An underwater vehicle stands on a skid of 20 mm round tube. On each side, a rail rises from the skid and carries the upper half of the protective frame.

Positions are x forward, y outboard and z up from the ground.
- Skid tube: along x at y 145, z 10, straight from x -490 to 516. Both ends of the rail are welded to it.
- The rail's upper run lies at y 400, z 237. It carries two welded tabs, 30 wide, at x -275 and 342, and needs a straight seat there.
- A strut from the skid props the upper run at x -9.
- On one side a tool housing, 106 across, passes inside the rail, its axis at y 194, z 140, from x 451 to 555.
- Load: 300 N anywhere, without a lasting bend.
- Salt water; it must flood and empty.
- 24 a year.

The rail lies in one slanting plane, so a single tube with two bends does the job of three pieces and leaves only two joints at the skid. I use 316 for salt water, 20 x 1.5.

The housing settles the diameter: its surface is 11.5 from the rail's centre line, so a 20 mm tube clears it by 1.5 and a 25 mm one would touch. Strength agrees. Over the longest span, 477 from the strut to the fore corner, 300 N in the rail's own plane gives 36 N m and 95 MPa even on simple supports, against about 205 MPa of yield. Square to that plane, the upper frame steadies it through the tabs.

The bends are 60 aft and 110 fore. They leave a straight of about 686, which holds both tabs. The ends are notched to sit round the skid tube. A 4 mm hole goes across each foot, 11 from the skid's axis, where water gathers, and one through the upper run lets air in.

The model, in CadQuery:

```python
"""Lower rail, drawn in its own slanting plane: x is forward, as in the brief, and z runs up the slope from the skid tube's axis."""

from math import hypot, tan
import cadquery as cq

TUBE_D, TUBE_WALL, BEND_R = 20, 1.5, 60
NOTCH_D, NOTCH_GAP, NOTCH_SHORT, DRAIN_D = 20.5, 0.1, 5, 4  # the cage floods through drain holes
DRAIN_AT_WELD = 11  # each foot empties through a hole just over its weld
CAGE_Y = 400
LOW_Z = 237
SKID_Y = 145
SKID_Z = TUBE_D / 2
LOW_FEET_X = (-455, 484)
LOW_KNEES_X = (-370, 468)
LOW_FORE_R = 110
SLANT = hypot(CAGE_Y - SKID_Y, LOW_Z - SKID_Z)

# The centre line's corners (x, z); a notched end stops short of the other tube's axis.
feet = [cq.Vector(x, 0) for x in LOW_FEET_X]
knees = [cq.Vector(x, SLANT) for x in LOW_KNEES_X]
ways = [(knee - foot).normalized() for foot, knee in zip(feet, knees)]
start, end = [foot + way * NOTCH_SHORT for foot, way in zip(feet, ways)]
corners = [start, *knees, end]

path = cq.Workplane("XZ").moveTo(start.x, start.y)
for before, knee, after, radius in zip(corners, knees, corners[2:], (BEND_R, LOW_FORE_R)):
    back, on = (before - knee).normalized(), (after - knee).normalized()
    setback = radius / tan(back.getAngle(on) / 2)
    bend_start, bend_end = knee + back * setback, knee + on * setback
    path = path.lineTo(bend_start.x, bend_start.y).tangentArcPoint((bend_end.x, bend_end.y), relative=False)
path = path.lineTo(end.x, end.y)

rail = (
    cq.Workplane(cq.Plane(origin=(start.x, 0, start.y), xDir=(0, 1, 0), normal=(ways[0].x, 0, ways[0].y)))
    .circle(TUBE_D / 2)
    .circle(TUBE_D / 2 - TUBE_WALL)
    .sweep(path)
)

# The notches
for x in LOW_FEET_X:
    notch = (
        cq.Workplane("YZ", origin=(x - TUBE_D, 0, NOTCH_GAP - (NOTCH_D - TUBE_D) / 2))
        .circle(NOTCH_D / 2)
        .extrude(2 * TUBE_D)
    )
    rail = rail.cut(notch)

# A drain hole across each foot, and one through the longest straight
foot_drains = (
    cq.Workplane("XZ")
    .pushPoints([(foot.x + way.x / way.y * DRAIN_AT_WELD, DRAIN_AT_WELD) for foot, way in zip(feet, ways)])
    .circle(DRAIN_D / 2)
    .extrude(TUBE_D, both=True)
)
top_drain = (
    cq.Workplane("XY", origin=(LOW_KNEES_X[0] + (LOW_KNEES_X[1] - LOW_KNEES_X[0]) * 0.3, 0, SLANT))
    .circle(DRAIN_D / 2)
    .extrude(TUBE_D, both=True)
)

result = rail.cut(foot_drains).cut(top_drain)
```
